- Soft front of a driverless delivery vehicle that may touch people at up to 15 km/h. A touch anywhere across the front must reach a sensing strip.
- Datum: the middle of a steel beam, 40 x 40 and 1,080 long, across the vehicle.
- The strip, 16 x 16, runs along the beam's front and round both its ends, to 557 from the middle.
- The vehicle behind is 1,158 wide and may be 1,300 at most, bumper included.
- A cover's lower edge lies 40 above the datum, and reaches 26 in front of it.
- The beam's mounts come from behind.
- Rain, salt, frost, knocks.
- 50 a year.

The bumper must be soft, closed against water and wider than the vehicle. I pour it in self-skinning polyurethane foam: the skin keeps salt water out, and the low pressure allows a cheap two-part mould.

In plan it is a shallow C. It lies 88 thick before the beam and reaches round both ends, 1,200 across in all, so it meets an obstacle before the body does. It is open behind, so beam and strip slide in from there, and the foam is glued to the beam's front.

A groove holds the strip. At least 72 of foam remains in front of it, and 36 beyond its ends, which softens a touch. The outer 43 at each end must be tested for sensing. So must a light push in the middle, which the thick foam spreads along the strip.

The front is this thick for the sake of legs. Even if all of it gave way, 36 of foam would bring a leg to the vehicle's 4.2 m/s with 240 m/s² on average, about 25 g; 72 halves that to 120 m/s², about 12 g. The second 36 costs 2.5 litres of foam and 36 of the vehicle's length.

This doesn't show that a touch at 15 km/h is harmless: real foam stops short of its full depth and hits harder. The blow to a leg must be measured at 15 km/h before the vehicle drives among people, and the foam made softer or thicker if it is too hard.

The mould opens along the vehicle. The faces along that way have 1.2 to 1.5 degrees of draft, so the height grows from about 59 in front to 68 at the back. That stays 6 below the cover. The front corners are rounded by 22 and the long edges by 6, for shins.

The model, in FreeCAD:

```python
"""Bumper. x points to the rear and z up; the middle of the beam lies at x = -394."""

import math
import FreeCAD as App
import Part
from FreeCAD import Vector

BUMPER_X = (-502, -322)
BUMPER_HALF = 596
BUMPER_H = 60
BUMPER_T = 88  # before the beam: 72 of it lies before the strip, to soften the blow to a leg
BUMPER_END = 52  # beyond the beam's ends


def outline(x, w, h, r=0):
    """A rectangle about the x axis, w along y and h along z, with corners of radius r."""
    y, z = w / 2 - r, h / 2 - r
    centres = [(y, z), (-y, z), (-y, -z), (y, -z)]
    if r == 0:
        points = [Vector(x, u, v) for u, v in centres]
        return Part.makePolygon(points + points[:1])

    arcs = []
    for i, (u, v) in enumerate(centres):
        angles = [math.radians(90 * i + a) for a in (0, 45, 90)]
        arcs.append([Vector(x, u + r * math.cos(a), v + r * math.sin(a)) for a in angles])
    edges = []
    for i, arc in enumerate(arcs):
        edges.append(Part.Arc(*arc).toShape())
        edges.append(Part.LineSegment(arc[2], arcs[(i + 1) % 4][0]).toShape())
    return Part.Wire(edges)


def slab(w, h, x0, x1, r=0, taper=1.5):
    """A block from x0 to x1 that narrows by the taper on every side."""
    d = abs(x1 - x0) * math.tan(math.radians(taper))
    end = outline(x1, w - 2 * d, h - 2 * d, r - d if r else 0)
    return Part.makeLoft([outline(x0, w, h, r), end], True, True)


BEAM_X = BUMPER_X[0] + BUMPER_T  # the front face of the bumper's beam
BEAM_HALF = BUMPER_HALF - BUMPER_END
SENSE_D = 16


def bumper_body():
    body = slab(2 * BUMPER_HALF + 8, BUMPER_H + 8, BUMPER_X[1], BUMPER_X[0])
    upright = [e for e in body.Edges if e.CenterOfMass.x < BUMPER_X[0] + 1 and abs(e.CenterOfMass.z) < 1]
    body = body.makeFillet(22, upright)
    rim = [e for e in body.Edges if e.CenterOfMass.x < BUMPER_X[1] - 1 and abs(e.CenterOfMass.z) > BUMPER_H / 2 - 1]
    return body.makeFillet(6, rim)


def bumper_room():
    """What the foam leaves free: the beam's place and the groove of the sensing strip."""
    corners = [(BEAM_X, -BEAM_HALF), (BUMPER_X[1] + 1, -BEAM_HALF - 2), (BUMPER_X[1] + 1, BEAM_HALF + 2), (BEAM_X, BEAM_HALF)]
    points = [Vector(x, y, -BUMPER_H) for x, y in corners]
    beam = Part.Face(Part.makePolygon(points + points[:1])).extrude(Vector(0, 0, 2 * BUMPER_H))
    upright = [e for e in beam.Edges if e.CenterOfMass.x < BEAM_X + 1 and abs(e.CenterOfMass.z) < 1]
    beam = beam.makeFillet(3, upright)
    groove = slab(2 * (BEAM_HALF + SENSE_D + 2), SENSE_D + 6, BUMPER_X[1] + 1, BEAM_X - SENSE_D, 5)
    return beam.fuse(groove)


foam = bumper_body().cut(bumper_room())

result = foam
Part.show(result)
```
